- Four of these stand between a plastic saddle and a wooden instrument body, 22 to 50 mm in diameter.
- They must grip the wood, leave no mark and keep the plastic off it.
- Datum: the flat end of a saddle boss, 7 mm in diameter. A hole in its centre is 4.4 mm wide at the face, 4.25 mm at the bottom and 7.8 mm deep.
- The boss's axis lies 8.3 mm to the side of the instrument's centre plane, so the round body meets the foot off centre, on its inner edge.
- Load: up to about 25 N each, with side thrust when the microphone arm is knocked.
- Surroundings: -10 to 60 °C, damp hands and breath.
- 80,000 a year.

Grip without marks calls for rubber. EPDM stands damp and the temperature range, and compression moulding suits a small solid piece parted at its shoulder.

The pad matches the boss at 7 mm and stands 3.2 mm high. The instrument touches its inner edge, so that edge has a 2.2 mm radius: a round body of any size in the range rolls onto a curve, not a corner. With a 22 mm body, the boss's own edge stays 2.1 mm clear before the rubber squeezes.

Glue on the flat face alone would have to take all the side thrust. A stem 4.2 mm in diameter and 4 mm long goes into the hole and carries it, with 0.2 mm at the mouth for adhesive. The stem's end tapers to 3.4 mm to find the hole.

The part in CadQuery (millimetres):

```python
"""Foot. Its stem is bonded in the saddle and takes the side thrust; the feet keep a 19 mm tube 1.9 off the plastic."""

import cadquery as cq

FOOT_D, FOOT_H, FOOT_EDGE = 7, 3.2, 2.2
FOOT_HOLE = 4.4
FOOT_STEM = 4
PLAY = 0.2

stem = [(FOOT_HOLE - PLAY, 0), (FOOT_HOLE - PLAY, FOOT_STEM - 0.5), (FOOT_HOLE - 1, FOOT_STEM)]
outside = [(FOOT_D, -FOOT_H), (FOOT_D, 0), *stem]

foot = (
    cq.Workplane("XZ")
    .polyline([(0, -FOOT_H), *[(d / 2, z) for d, z in outside], (0, FOOT_STEM)])
    .close()
    .revolve(360, (0, 0), (0, 1))
    .faces("<Z")
    .edges()
    .fillet(FOOT_EDGE)
)

result = foot
```
